- Pivot for a gripper jaw on a small robot arm. Each gripper has two, so 300 a year.
- The jaw is a 5 mm acrylic plate, true to ±5%, with a reamed 4 mm eye. It must swing 40° freely, with little tilt.
- It runs above a 3 mm acrylic deck that has a 2.2 mm hole, and must stay about 1 mm clear of it.
- An M2 screw with a 5 mm washer comes from above, through the pivot and the deck, into a lock nut. The builder will draw it fully tight.
- Side load at the pivot: some tens of newtons if the servo stalls.
- Dry, indoors, not oiled.

A beginner will tighten the screw hard, so the clamping force must bypass the jaw. This sleeve stands between washer and deck and takes all of it, while the jaw turns round the outside.

The journal is 5.4 mm long. A jaw from the thickest allowed sheet, 5.25 mm, still has 0.15 mm of end play. Its diameter of 3.95 mm leaves 0.05 mm in the reamed eye, which keeps tilt small.

At the foot a collar 7 mm across and 0.8 mm thick spreads the clamping force on the acrylic deck. It also lifts the jaw, which with its end play runs about 1 mm clear.

Free-cutting brass is turned from rod and runs dry against acrylic. The 2.1 mm bore guides the M2 screw closely and leaves a wall of 0.9 mm. A 0.3 mm chamfer at the journal's end lets the sleeve enter the eye without chipping it.

The part in build123d (millimetres):

```python
"""Jaw sleeve."""

from build123d import *

ON_FLOOR, HANGING = (Align.CENTER, Align.CENTER, Align.MIN), (Align.CENTER, Align.CENTER, Align.MAX)
SHEET = 3
LINK_SHEET = 5                               # upper arm, rocker, rods and jaws, which are twisted or pushed
GRIP_STANDOFF = 10
EYE_BORE, RUNNING_PLAY = {2: 4, 3: 5}, 0.05  # the eye by the screw's size
GAP = 0.2                                    # end play on each side of the link that turns
COLLAR, COLLAR_D, SMALL_COLLAR_D, SLEEVE_CHAMFER, SLEEVE_PLAY = 0.8, 7, 5, 0.3, 0.1
LINK_GAP = COLLAR + GAP
SERVO_HORN = 16
MICRO_HORN = 12.6
CHEEK_Y = 32
UPPER_Y, FORE_Y, WRIST_Y = 9, 5, 12
HORN_Y = CHEEK_Y + SHEET - SERVO_HORN
CRANK_Y = HORN_Y - SHEET
FORE_OUT, UPPER_OUT, WRIST_OUT = FORE_Y + SHEET, UPPER_Y + LINK_SHEET, WRIST_Y + SHEET
DRIVE_ROD_Y = FORE_OUT + LINK_GAP
ROCKER_Y = UPPER_OUT + LINK_GAP
ROCKER_OUT = ROCKER_Y + LINK_SHEET
ROD_Y = ROCKER_OUT + LINK_GAP
GRIP_DECK_Z = GRIP_STANDOFF / 2
GRIP_DECK_TOP = GRIP_DECK_Z + SHEET
JAW_Z = GRIP_DECK_TOP + LINK_GAP
JAW_TOP = JAW_Z + LINK_SHEET
GRIP_HORN_Z = GRIP_DECK_Z + MICRO_HORN
JAW_LINK_Z = GRIP_HORN_Z + LINK_GAP
JOURNAL, LINK_JOURNAL = LINK_SHEET + 2 * GAP, SHEET + 2 * GAP
SLEEVES = {
    "Rod sleeve": (3, COLLAR_D, COLLAR, JOURNAL),
    "Long sleeve": (3, COLLAR_D, ROD_Y - WRIST_OUT - GAP, JOURNAL),   # at the wrist's top and at the anchor
    "Crank sleeve": (3, COLLAR_D, CRANK_Y - DRIVE_ROD_Y - LINK_SHEET - GAP, JOURNAL),
    "Elbow sleeve": (3, COLLAR_D, UPPER_Y - FORE_OUT - GAP, FORE_OUT + GAP),   # two meet in the middle of the forearm
    "Wrist sleeve": (3, COLLAR_D, WRIST_Y - FORE_OUT - GAP, FORE_OUT + GAP),
    "Jaw sleeve": (2, COLLAR_D, COLLAR, JOURNAL),
    "Horn sleeve": (2, SMALL_COLLAR_D, COLLAR, LINK_JOURNAL),
    "Jaw post": (2, SMALL_COLLAR_D, JAW_LINK_Z - JAW_TOP - GAP, LINK_JOURNAL)}


def bore(d, top, depth, *points):
    with Locations(*((*p, top) for p in points or [(0, 0)])):
        Cylinder(d / 2, depth, align=HANGING, mode=Mode.SUBTRACT)


def sleeve(size, collar_d, collar, journal):
    """The collar bears on the link that the screw clamps it to."""
    with BuildPart() as bush:
        Cylinder(collar_d / 2, collar, align=ON_FLOOR)
        Cylinder((EYE_BORE[size] - RUNNING_PLAY) / 2, collar + journal, align=ON_FLOOR)
        chamfer(bush.edges().group_by(Axis.Z)[0] + bush.edges().group_by(Axis.Z)[-1], SLEEVE_CHAMFER)
        bore(size + SLEEVE_PLAY, collar + journal, collar + journal)
    return bush.part


result = sleeve(*SLEEVES['Jaw sleeve'])
```
